A delivery robot shows its state by a blue 8 mm LED on each shoulder, set flush in a sloping flat panel; this piece spreads the point of light into a small lit shape. Measured along the panel from the LED's centre, the flat field reaches 35 mm inboard and 11 mm outboard at 10 mm below it, and 23 mm inboard and 15 mm outboard at 20 mm above. Another cover begins 17 mm below. The piece is bonded on and sees only cleaning cloths. The right shoulder mirrors the left, and 2,000 are needed a year in all.

The light has to spread within a thin, flat piece, so it is cut from 2 mm diffusing acrylic sheet by laser. At this size a mould would gain nothing: there is no boss, rim or bend.

The shape is a triangle, 30 mm wide and 28 mm high over its rounded corners. Its level lower edge lies 10.5 mm under the LED's centre, clear of the cover below. The outer edge leans with the panel's side and stays 3 mm inside it, and the third edge slopes up from the inner corner. The LED lies behind the broad outer part.

The corners have a 1.5 mm radius, so they don't catch a cloth. Both faces are flat and alike, so the piece is turned over for the other shoulder and one cutting file makes both.

CAD program (build123d, mm):

```python
"""Deck light."""

import math
from build123d import *

SHOULDERS = (178, 85, 145, 450, -150, 40, 300)
BROW = ((-29, 1036), (23, 1097))
DECK_LIGHT = ((132, 1047), (161, 1047), (165, 1070))
DECK_LAMP = (153, 1055)


def tan(angle):
    return math.tan(math.radians(angle))


def outline(*corners):
    """A polygon; a corner's third number is its radius."""
    with BuildSketch() as s:
        Polygon(*[c[:2] for c in corners], align=None)
        for x, y, *r in corners:
            if r:
                fillet(s.vertices().sort_by_distance((x, y, 0))[0], r[0])
    return s.sketch


def brow(inset=0, sweep=0):
    """The slanted front of the shoulders."""
    (y0, z0), (y1, z1) = BROW
    return Plane((SHOULDERS[0], y0, z0), (1, tan(sweep), 0), Vector(1, tan(sweep), 0).cross(Vector(0, y1 - y0, z1 - z0))).offset(-inset)


lean = brow().y_dir.Z
with BuildPart() as p:
    extrude(outline(*[(x - DECK_LAMP[0], (z - DECK_LAMP[1]) / lean, 1.5) for x, z in DECK_LIGHT]), amount=1, both=True)

result = p.part
```
